Between the barrel and the turning plug of a small water tap there is a gap of 1.3 mm, and this piece must close it: round both pipe openings when the tap is shut, and round the plug's stem always, at 20 kPa. From the barrel's rim, the gap is open from 5.8 mm, where the plug's collar ends, to the blind end at 23 mm; the bore would be 19 mm at the rim and narrows 1° a side, two ribs 1.4 mm wide and 1.1 mm high stand in it from 11 mm to the end, square to the pipe, and the 9.3 mm pipe crosses at 13.5 mm. The plug turns 90° at no more than 0.35 N m and should stay where it is left, in fresh or salt water at 5 to 40 °C, for 200,000 taps a year.

A separate ring at each opening would have to be held against a plug that sweeps across it. One lining for the whole barrel holds itself, and its two slots over the barrel's ribs stop it from turning.

The lining is 1.2 mm thick, so its plain wall leaves the plug 0.1 mm free. Only the beads touch. They stand 0.4 mm proud, one round each opening at 10.8 mm diameter and one round the stem near the rim. There 1.6 mm of rubber is squeezed into 1.3 mm, or 19%.

EPDM of 50 Shore A takes water well and is soft enough for that squeeze. With silicone grease on the beads I expect about 0.1 N m, and up to 0.26 with moulding scatter, still to be tested. That friction also keeps a part-open setting.

The piece is compression moulded round a core that forms the beads, so that no flash crosses a sealing line, and is then stripped off.

CAD program (CadQuery, mm):

```python
"""Tap seal. A rubber lining for the barrel, with a bead round each port and one round the plug's stem. It goes in before the plug, unsqueezed.

The origin is where the pipe's axis (X) crosses the barrel's (Z). The barrel's rim is at Z = -13.5, and its blind end is up."""

from math import cos, radians, sin, sqrt, tan
import cadquery as cq

DRAFT = 1
TAPER = tan(radians(DRAFT))
WALL = 2
BARREL_D = 23
BARREL_TOP = 11.5
BARREL_RIM = -13.5
TAP_BORE = 9.3
BARREL_BORE = 19
SEAL_AT, SEAL_WALL = 5.9, 1.2  # the seal lines the barrel from just beyond the plug's collar to its end
BEAD_R, BEAD_H, PORT_BEAD_D = 0.55, 0.4, 10.8  # the plug squeezes wall and bead by 0.3, or 19%
KEY_W = 1.4
KEY_L = 12
KEY_PLAY = 0.05
BARREL_L = BARREL_TOP - BARREL_RIM
BORE_L = BARREL_L - WALL
BEAD_IN = SEAL_WALL + BEAD_H - BEAD_R  # from the barrel to the middle of a bead


def bore_r(x, less=0):
    """The radius of the barrel's bore at x from its rim."""
    return BARREL_BORE / 2 - x * TAPER - less


def seal_keys(play=0):
    """A bar across the barrel that cuts the slots for both keys, between the ports."""
    return (
        cq.Workplane("XY", origin=(0, 0, BARREL_RIM + BORE_L - KEY_L - play))
        .box(KEY_W + 2 * play, BARREL_D, KEY_L + play, centered=(True, True, False))
    )


def port_bead():
    """Half the bead round a port, which follows the curve of the bore."""
    circle = [(PORT_BEAD_D / 2 * sin(radians(angle)), PORT_BEAD_D / 2 * cos(radians(angle))) for angle in range(0, 181, 15)]
    points = [cq.Vector(sqrt(bore_r(z - BARREL_RIM, BEAD_IN) ** 2 - y ** 2), y, z) for y, z in circle]
    path = cq.Wire.assembleEdges(
        [cq.Edge.makeThreePointArc(*points[k:k + 3]) for k in range(0, len(points) - 1, 2)]
    )
    return (
        cq.Workplane(cq.Plane(origin=points[0], xDir=(1, 0, 0), normal=(0, 1, 0)))
        .circle(BEAD_R)
        .sweep(path, transition="transformed")
    )


stem, bead, slots = SEAL_AT + 1.5 * BEAD_R, port_bead(), seal_keys(KEY_PLAY)
lining = [
    (bore_r(x, less), BARREL_RIM + x)
    for x, less in ((SEAL_AT, 0), (BORE_L, 0), (BORE_L, SEAL_WALL), (SEAL_AT, SEAL_WALL))
]
stem_bead = (
    cq.Workplane("YZ")
    .moveTo(bore_r(stem, BEAD_IN), BARREL_RIM + stem)
    .circle(BEAD_R)
    .revolve(360, (0, 0, 0), (0, 1, 0))
)
ports = cq.Workplane("YZ").circle(TAP_BORE / 2).extrude(BARREL_D / 2, both=True)

seal = (
    cq.Workplane("YZ")
    .polyline(lining)
    .close()
    .revolve(360, (0, 0, 0), (0, 1, 0))
    .union(stem_bead)
    .cut(ports)
)
for half in (bead, bead.mirror("XZ")):
    seal = seal.union(half).union(half.rotate((0, 0, 0), (0, 0, 1), 180))

result = seal.cut(slots)
```
